The back of a mirror head has an opening for four AA cells, 61 mm wide and 69 mm high. It needs a door that the owner opens with one finger and can't lose a screw from.

Depths are from the outer back face, which the door should continue. At the lower edge are two windows, 10.9 mm wide, centred 15 mm either side of the middle, behind a ledge 1.8 mm deep; they reach 2.7 mm past the edge. At the middle of the upper edge is another, 11 mm wide, also 2.7 mm past the edge, behind a sill 4 mm deep. Above it, a finger hollow 18 mm wide runs up 10 mm. The cells come within 2.15 mm of the outer face, except in a strip 6.9 mm high along the upper edge, which is free to 16.8 mm deep. The bay's ribs end 2 mm deep, and the door closes against them. White, 20,000 a year.

With 2.15 mm over the cells and 2 mm over the ribs, the door can be a flat plate 2 mm thick. It is 60.5 x 68.5 mm, which leaves 0.25 mm all round. Two tabs, 10 mm wide, hook behind the lower ledge with 0.2 mm of play, and the door swings shut on them.

The latch uses the free strip at the top. A straight finger there would be short and stiff, so it is folded into a U, 12 mm deep and 1.3 mm thick, and both legs bend. Its catch reaches 0.8 mm past the opening's edge and sits 0.5 mm behind the sill, because it swings outward as it flexes and must still clear.

A lip at the finger hollow stands 1 mm proud, for a fingertip to pull the latch down. The plate is cut away behind the latch so that it can move.

ABS flexes enough for this and matches the head. One injection moulding includes plate, tabs and latch, with no separate spring or screw.

The model, in OpenSCAD:

```openscad
/*
Battery door. Battery door with two tabs and a U-shaped latch, which has a lip to pull it by.

The outer back face is at z = -9, with z into the head and y up; the opening's middle is at x = 0, y = 4.
*/

$fn = 96;

DRAFT = 1;
WALL = 2;  // moulded walls
BACK = -9;
BAY_W = 61;
BAY_H = 69;
BAY_Y = 4;
BAY_WALL = 1.6;
DOOR_GAP = 0.25;
DOOR_TAB_X = 15;
CATCH_W = 10;
CATCH_BITE = 0.8;
LATCH_T = 1.3;
LATCH_H = 12;
CATCH_PLAY = 0.5;
LIP = 1;
BAY_LOW = BAY_Y - BAY_H / 2;
BAY_HIGH = BAY_Y + BAY_H / 2;
INSIDE = BACK + WALL;
SILL = INSIDE + WALL;
eps = 0.01;

// Half the width of the drafted latch at height z.
function half_width(z) = CATCH_W / 2 - (z - INSIDE) * tan(DRAFT);

root = BAY_HIGH - 6.3;
tip = BAY_HIGH - DOOR_GAP;
bottom = INSIDE + LATCH_H;
catch = SILL + CATCH_PLAY;

// y, z and fillet radius of each corner
latch = [
    [root, INSIDE, 0],
    [root + 0.5, bottom, 2],
    [tip - 0.8, bottom, 2],
    [tip - 0.2, catch + 3, 0],
    [BAY_HIGH + CATCH_BITE, catch + 0.5, 0],
    [BAY_HIGH + CATCH_BITE, catch, 0],
    [tip, catch, 0],
    [tip, BACK, 0],
    [tip + LIP, BACK, 0],
    [tip + LIP, BACK - LIP, 0],
    [tip - LATCH_T + 0.1, BACK - LIP, 0],
    [tip - 0.8 - LATCH_T, bottom - LATCH_T, 0.8],
    [root + 0.5 + LATCH_T, bottom - LATCH_T, 0.8],
    [root + LATCH_T, INSIDE, 0],
    // the foot sinks into the plate
    [root + LATCH_T - eps, INSIDE - eps, 0],
    [root + eps, INSIDE - eps, 0]
];

function xy(p) = [p[0], p[1]];
function unit(v) = v / norm(v);

// Arc of radius r that rounds corner p between its neighbours a and b.
function fillet(a, p, b, r) =
    let (
        u = unit(a - p),
        v = unit(b - p),
        half = acos(u * v) / 2,
        centre = p + unit(u + v) * r / sin(half),
        from = p + u * r / tan(half) - centre,
        start = atan2(from[1], from[0]),
        turn = sign(cross(p - a, b - p)) * (180 - 2 * half),
        steps = ceil($fn * abs(turn) / 360)
    )
    [for (i = [0 : steps])
        let (angle = start + turn * i / steps)
        centre + r * [cos(angle), sin(angle)]];

function rounded(corners) =
    let (n = len(corners))
    [for (k = [0 : n - 1])
        let (p = corners[k])
        each p[2] > 0
            ? fillet(xy(corners[(k + n - 1) % n]), xy(p), xy(corners[(k + 1) % n]), p[2])
            : [xy(p)]];

module sides() {
    low = BACK - LIP - 1;
    high = bottom + 1;
    translate([0, BAY_HIGH + 5, 0])
        rotate([90, 0, 0])
            linear_extrude(20)
                polygon([
                    [-half_width(low), low], [half_width(low), low],
                    [half_width(high), high], [-half_width(high), high]
                ]);
}

// the latch is extruded too wide, then trimmed to its drafted sides
module hook() {
    intersection() {
        translate([-CATCH_W / 2 - 1, 0, 0])
            rotate([90, 0, 90])
                linear_extrude(CATCH_W + 2)
                    polygon(rounded(latch));
        sides();
    }
}

module plate() {
    translate([0, BAY_Y, BACK])
        linear_extrude(WALL)
            offset(r = 1) offset(delta = -1)
                square([BAY_W - 2 * DOOR_GAP, BAY_H - 2 * DOOR_GAP], center = true);
}

module slot() {
    translate([-(CATCH_W + 3) / 2, root + LATCH_T, BACK - 1])
        cube([CATCH_W + 3, 10, WALL + 2]);
}

module tabs() {
    for (x = [DOOR_TAB_X, -DOOR_TAB_X])
        translate([x, BAY_LOW, INSIDE])
            linear_extrude(BAY_WALL)
                square([CATCH_W, 5], center = true);
}

union() {
    difference() {
        plate();
        slot();
    }
    hook();
    tabs();
}
```
